- Backbone of a one-handed clamp that opens to 900 mm. 20,000 a year.
- Datum: head end, mid-height; up is toward the pads.
- End jaw at the head: its pad face is at 78 mm and its front face at 53 mm. A sprung 5 mm lock pin drops in from above at 16 mm, its centre 9 mm above the middle. The jaw must push on at the head without its latch being touched.
- For spreading, the same jaw latches on the tail, with the latch held open by hand. The bar must then end flush with the jaw's front face.
- Sliding jaw: guides of 19.3 × 6.3 mm, 135 mm from pad face to back. Cross pins, 5 × 16 mm, must keep it on the bar at both ends.
- Two steel plates of 54 HRC bite the top and bottom edges.
- Load: 1,330 N, 79.5 mm above the middle.
- Dusty, sometimes damp workshop.

The guides call for 19 × 6 mm flat, drawn to order. The length adds up from the head: 78 to the pad, 900 of opening, 135 of sliding jaw, then the stop pin and tail, 1,175 mm in all.

The stop-pin holes are 59 mm from each end, so the head pin clears the end jaw's face. They lie on the middle line, where bending is least. At the hole the stress is 1,330 × 79.5 × 9.5 / 3,367 = 298 MPa, plus 16 in tension. Tempered C45 carries that and stays softer than the plates, so the bar takes the marks and their edges last.

The notches are 3 mm deep and 6.5 mm wide, which lets a 5 mm pin drop in easily. The tail notch is 37 mm from the end, the distance from lock pin to jaw face. A 2.5 mm chamfer on the head's top corner lifts the pin as the jaw goes on.

Notches and holes are cut before hardening. Phosphating slows rust, but without oil only a little.

CAD program (FreeCAD, mm):

```python
"""Bar."""

import FreeCAD as App
import Part
from FreeCAD import Vector

BAR_L = 1175
BAR_H = 19
BAR_R = 1
STOP_D, STOP_INSET, NOTCH_W, NOTCH_DEPTH, NOTCH_R, NOTCH_INSET = 5, 59, 6.5, 3, 2, 37
BAR_T = 6
LOCK_X = 16
LEAD_IN = 2.5
STOP_XS, NOTCH_XS = (STOP_INSET, BAR_L - STOP_INSET), (LOCK_X, BAR_L - NOTCH_INSET)


def edges_along(shape, axis):
    return [e for e in shape.Edges if abs(e.tangentAt(e.FirstParameter).dot(axis)) > 0.999]


bar = Part.makeBox(BAR_L, BAR_H, BAR_T, Vector(0, -BAR_H / 2, -BAR_T / 2))
bar = bar.makeFillet(BAR_R, edges_along(bar, Vector(1, 0, 0)))

stops = [
    Part.makeCylinder(STOP_D / 2, 2 * BAR_T, Vector(x, 0, -BAR_T))  # for ISO 8752 spring pins
    for x in STOP_XS
]

notches = []
for x in NOTCH_XS:
    notch = Part.makeBox(
        NOTCH_W,
        2 * NOTCH_DEPTH,
        2 * BAR_T,
        Vector(x - NOTCH_W / 2, BAR_H / 2 - NOTCH_DEPTH, -BAR_T),
    )
    notches.append(notch.makeFillet(NOTCH_R, edges_along(notch, Vector(0, 0, 1))))

# lifts the lock pin
lead_in = Part.Face(
    Part.makePolygon(
        [
            Vector(LEAD_IN, BAR_H / 2, -BAR_T),
            Vector(0, BAR_H / 2 + LEAD_IN, -BAR_T),
            Vector(-LEAD_IN, BAR_H / 2, -BAR_T),
            Vector(0, BAR_H / 2 - LEAD_IN, -BAR_T),
            Vector(LEAD_IN, BAR_H / 2, -BAR_T),
        ]
    )
).extrude(Vector(0, 0, 2 * BAR_T))

result = bar
for tool in stops + notches + [lead_in]:
    result = result.cut(tool)

Part.show(result)
```
